The datum is a point on the lower outer edge of a drone's side rail, where a leg's axis meets it. The bracket fixes that leg, a 28 mm tube, to the rail's upright face, 65 mm high. The rail has M5 threads 14 mm to each side of the datum, at 10.5 and 54.5 mm up. The leg leans outward by 6.2° and along the rail by 16°, with its foot to the right as seen from outside; its top lies 16 mm below the datum, and it has 5.5 mm cross holes 32 and 56 mm down its axis. A separate cap closes on the tube's inner side. In the worst loaded touchdown the leg pushes up with 470 N and bends inward with 86 N m at the datum. Grass, mud and chemicals reach it. The works needs 2,000 a year of this hand.

Bending across the rail governs, because a flat strap would be weak just where leg and rail meet. The bracket starts as a plate 44 mm wide and 6.5 mm thick on the rail, and runs on as the outer half of a socket with 4 mm walls.

A hollow spine, up to 21.5 mm high with 3.2 mm walls, follows the leg and runs up between the screws. At the rail's edge the section modulus is about 1,080 mm³, so 86 N m gives 80 MPa; A380 yields at about 160. Corners at the socket's rim will see more, and need a proof test.

Die casting makes the compound angle without machining it. The parting follows the bracket's back, and the core forms the tube's seat and the hollow spine. The two leg bolts' holes are cast with draft, while the four rail holes are drilled. Flanges stiffen the socket's open rim, and paint protects the casting.

The part in build123d (millimetres):

```python
"""Leg bracket A. The origin is the datum; x runs along the rail, y up in the leg's plane, 6.2 degrees off the rail's face, and z outward."""

import functools
import math
from collections import namedtuple
from build123d import *

FRAME_H = 65
BOLT_ROW = 22  # level bolts lie this far over and under the frame's middle
LEG_BOLT_X = 14
LEG_D = 28
LEG_LEAN = 6.2
LEG_SPLAY = 16
LEG_TOP = 16
SLEEVE_WALL, SLEEVE_L, LEG_PINS, PLATE_W, PLATE_T = 4, 66, (32, 56), 44, 6.5
SPINE_W, SPINE_H, SPINE_WALL, SPINE_DRAFT = 17.6, 21.5, 3.2, 3  # a hollow spine carries the leg's sway up between the screws
CLEAR = {3: 3.4, 4: 4.5, 5: 5.5, 6: 6.6, 8: 8.4}
PITCH = {3: 0.5, 4: 0.7, 5: 0.8, 6: 1, 8: 1.25, 12: 1, 16: 1.5, 20: 1.5}
BOTH = (1, -1)
Drilled = namedtuple("Drilled", "at along d depth tap ream sink", defaults=(0, False, 0))  # tap: the thread's length in a hole of major diameter d; sink: a countersink's diameter


def sin(a):
    return math.sin(math.radians(a))


def cos(a):
    return math.cos(math.radians(a))


def tan(a):
    return math.tan(math.radians(a))


def peg(d, at, along, length, draft=0):
    """A cylinder, or a cone that narrows by its draft from d at its foot."""
    plane = Plane(at, z_dir=along)
    return Solid.make_cone(d / 2, d / 2 - length * tan(draft), length, plane) if draft else Solid.make_cylinder(d / 2, length, plane)


def outline(corners):
    """A face from corners (x, y) or (x, y, radius). A radius shrinks if its sides are too short for it."""
    points, radii = [Vector(c[:2]) for c in corners], [c[2] if len(c) > 2 else 0 for c in corners]
    runs = [points[k] - points[k - 1] for k in range(len(points))]
    turns = [tan(a.get_angle(b) / 2) for a, b in zip(runs, runs[1:] + runs[:1])]
    wanted = [r * t for r, t in zip(radii, turns)]
    room = [min(1, 0.96 * run.length / (wanted[k] + wanted[k - 1] + 1e-9)) for k, run in enumerate(runs)]
    arcs = []
    for k, point in enumerate(points):
        after = (k + 1) % len(points)
        cut = wanted[k] * min(room[k], room[after])
        arcs.append((point - runs[k].normalized() * cut, runs[k], point + runs[after].normalized() * cut))
    edges = []
    for k, (start, heading, end) in enumerate(arcs):
        edges.append(Edge.make_line(arcs[k - 1][2], start))
        if (end - start).length > 1e-6:
            edges.append(Edge.make_tangent_arc(start, heading, end))
    face = Face(Wire(edges))
    return face if face.normal_at().Z > 0 else -face


def oblong(x0, x1, y0, y1, r=0):
    return outline([(x0, y0, r), (x1, y0, r), (x1, y1, r), (x0, y1, r)])


def drafted(face, plane, length, draft):
    """A prism on the plane that narrows by its draft, or widens if that is negative."""
    if draft < 0:
        far = Face(face.outer_wire().offset_2d(abs(length) * tan(-draft), Kind.INTERSECTION))
        return drafted(far if far.normal_at().Z > 0 else -far, plane.offset(length), -length, -draft)
    return Solid.extrude_taper(plane * (face if length > 0 else -face), plane.z_dir * length, draft)


def block(x0, x1, y0, y1, z0, z1):
    return Solid.make_box(x1 - x0, y1 - y0, z1 - z0, Plane((x0, y0, z0)))


def faceted(rings):
    """A solid with flat faces through rings of corners."""
    sides = [[a[k - 1], a[k], b[k], b[k - 1]] for a, b in zip(rings, rings[1:]) for k in range(len(a))]
    return Solid(Shell([Face(Wire.make_polygon(corners)) for corners in (rings[0], rings[-1], *sides)])).fix()


def drill(holes):
    """Cuts the holes in the part that is being built."""
    for h in holes:
        add(peg(h.d - PITCH[h.d] if h.tap else h.d, h.at, h.along, h.depth), mode=Mode.SUBTRACT)
        if h.tap:
            add(peg(h.d, h.at, h.along, h.tap), mode=Mode.SUBTRACT)
        if h.sink:
            add(peg(h.sink, h.at, h.along, max(1, (h.sink - h.d) / 2), 45), mode=Mode.SUBTRACT)


PIN_SEAT = LEG_D / 2 + SLEEVE_WALL + 1  # the bolts' seats, from the leg's axis
PLATE_PLANE = Plane((0, 0, 0), x_dir=(1, 0, 0), z_dir=(0, -sin(LEG_LEAN), cos(LEG_LEAN)))
PLATE_HOLES = [Drilled(PLATE_PLANE.from_local_coords((a * LEG_BOLT_X, FRAME_H / 2 + b * BOLT_ROW, PLATE_T)), -PLATE_PLANE.z_dir, CLEAR[5], PLATE_T + 3)
               for a in BOTH for b in BOTH]


def sleeve(start, gap):
    """Half a sleeve along -y over z = gap, with two bolt seats."""
    with BuildPart(mode=Mode.PRIVATE) as half:
        add(peg(LEG_D + 2 * SLEEVE_WALL, (0, -start, 0), (0, -1, 0), SLEEVE_L - start))
        add([peg(12, (0, -down, PIN_SEAT), (0, 0, -1), 8, -5) for down in LEG_PINS])
        add(block(-30, 30, -100, 10, -30, gap), mode=Mode.SUBTRACT)
        add(drafted(oblong(-30, 30, -SLEEVE_L, -start), Plane.XY.offset(gap), 25, 2), mode=Mode.INTERSECT)
    return half.part


def pin_holes():
    return [peg(CLEAR[5] + 1.6, (0, -down, 0), (0, 0, 1), PIN_SEAT, 2.5) for down in LEG_PINS]


def behind_plate():
    return Solid.extrude(PLATE_PLANE * oblong(-150, 150, -10, 150), PLATE_PLANE.z_dir * -40)


def leg_seat(hand):
    return Rot(0, 0, hand * LEG_SPLAY) * drafted(oblong(-20, 20, -100, 1 - LEG_TOP), Plane.XY, 20,
                                                 3).intersect(peg(LEG_D, (0, 0, 0), (0, -1, 0), 90)).solids()[0]


def spine(hand, wall):
    """The bracket's spine, or with a wall its core. It follows the leg as far as the rail's edge, and runs out between the upper screws."""
    crest = [(2, SPINE_H), (14, SPINE_H)]
    rows = [(SLEEVE_WALL + 2 - LEG_TOP, SPINE_H - 1), *crest, (50, SPINE_H - 7.7)] if wall else [(-LEG_PINS[0] - 10, PIN_SEAT), (-LEG_PINS[0] + 8, PIN_SEAT), *crest,
                                                                                                (FRAME_H - 9, PLATE_T + 6)]
    rings = []
    for k, (y, top) in enumerate(rows):
        lean = {0: 1, len(rows) - 1: -1}.get(k, 0) * tan(SPINE_DRAFT)
        corners = [(a, y + lean * z, z) for a, z in ((-1, -1), (1, -1), (1, top - wall), (-1, top - wall))]
        rings.append([(hand * max(0, 2 - y) * tan(LEG_SPLAY) + a * (SPINE_W / 2 - wall - z * tan(SPINE_DRAFT)), y, z) for a, y, z in corners])
    return faceted(rings)


@functools.cache
def leg_bracket_blank(hand):
    """A strap on the rail that runs on as the outer half of the leg's socket. hand: 1 where the leg splays toward +x."""
    leg = Rot(0, 0, hand * LEG_SPLAY)
    with BuildPart() as bracket:
        add(drafted(outline([(-PLATE_W / 2, FRAME_H, 5), (-PLATE_W / 2, -2), (PLATE_W / 2, -2), (PLATE_W / 2, FRAME_H, 5)]), PLATE_PLANE, PLATE_T, 10))
        edges = [[(a * PLATE_W / 2, 1), (hand * 6 + a * 24.5, -20, 20), (hand * 14 + a * 17.5, -48, 1)] for a in (-1, 1)]  # flanges stiffen the socket's rim
        add(drafted(outline(edges[0] + edges[1][::-1]), Plane.XY, PLATE_T, 2))
        add(leg * sleeve(LEG_TOP - SLEEVE_WALL, 0))
        add(spine(hand, 0))
        add(spine(hand, SPINE_WALL), mode=Mode.SUBTRACT)
        add(behind_plate(), mode=Mode.SUBTRACT)
        add(block(-60, 60, -100, 0, -20, 0), mode=Mode.SUBTRACT)
        add(leg_seat(hand), mode=Mode.SUBTRACT)
        add([leg * pin for pin in pin_holes()], mode=Mode.SUBTRACT)
    return bracket.part


blank = leg_bracket_blank(1)
holes = PLATE_HOLES

with BuildPart() as piece:
    add(blank)
    drill(holes)

result = piece.part
```
